A motor cable has to cross a robot's wheel module from outside to the body, past a running belt. Distances "out" are from the robot's middle plane, in mm; heights are from the cable's way in.

1. Start: a rubber grommet in the body's wall, its flange's face at 106 out.
2. End: the outer face of the outer plate, at 161. That plate is 4 thick.
3. Between them stands a motor plate, from 133 to 137 out. Openings in both plates can be cut to suit.
4. The belt runs between 115 and 125 out, 18 below and 18 above the centre.
5. Cable 7 across; its plug, 18.7 x 10.8, must pass endwise. A thin lamp lead goes beside it.
6. A pull on the cable outside must not reach the plug inside. A 3.6 mm cable tie is available.
7. One piece for both sides of the robot; 240 a year.

The plug sets the bore: a round-ended 24 x 16 passes it and leaves room for the lamp lead. With walls of 1.5 mm the tube is 27 x 19, which keeps more than 8 mm from both runs of the belt.

No screws are needed. A shoulder, 31 x 23 and 19.5 long, lies in the 20 mm between motor plate and outer plate, so the duct is shut in when the outer plate goes on. The tube runs from 0.5 mm beyond the grommet to the outer plate's face.

For the pull, two slots of 2.2 x 4.6 pass through the floor in the middle of the shoulder, where the wall is 3.5 thick. The tie goes round the 7 mm strip between them and the cable. Both ends of the bore are chamfered for the cable's sake. The shape is symmetrical about its upright middle plane, so it fits left and right. It is sintered in PA12, unpainted.

The model, in CadQuery:

```python
"""Cable duct. Leads the cables through the plates and between the belt's runs; its shoulder lies between motor plate and outer plate"""

import cadquery as cq

GAP = 0.5
PLATE, INNER_OUT, MOTOR_PLATE_OUT, OUTER_OUT = 4, 104, 133, 157
GEAR_FACE = MOTOR_PLATE_OUT + PLATE
OUTER_FACE = OUTER_OUT + PLATE
WAY_L, WAY_W = 24, 16  # the cables' way into the body, which passes the motor's plug
GROMMET_FLANGE_T = 2
DUCT_WALL, DUCT_SHOULDER, MOTOR_CABLE_D = 1.5, 3.5, 7
TIE_OUT = 147
TIE_W = 3.6
TIE_T = 1.2


def way_outline(out, grow):
    return cq.Workplane("XY", origin=(0, 0, out)).slot2D(WAY_L + 2 * grow, WAY_W + 2 * grow)


start = INNER_OUT + GROMMET_FLANGE_T + GAP
tie_slots = (
    cq.Workplane("XY", origin=(0, -WAY_W / 2, TIE_OUT))
    .pushPoints([(a * (MOTOR_CABLE_D + TIE_T + 1) / 2, 0) for a in (-1, 1)])
    .box(TIE_T + 1, WAY_W, TIE_W + 1)
)
duct = (
    way_outline(start, DUCT_WALL).extrude(OUTER_FACE - start)
    .union(way_outline(GEAR_FACE + GAP / 2, DUCT_SHOULDER).extrude(OUTER_OUT - GEAR_FACE - GAP))
    .cut(way_outline(start, 0).extrude(OUTER_FACE - start))
    .faces("<Z or >Z").edges().chamfer(0.3)
    .cut(tie_slots)
)

result = duct
```
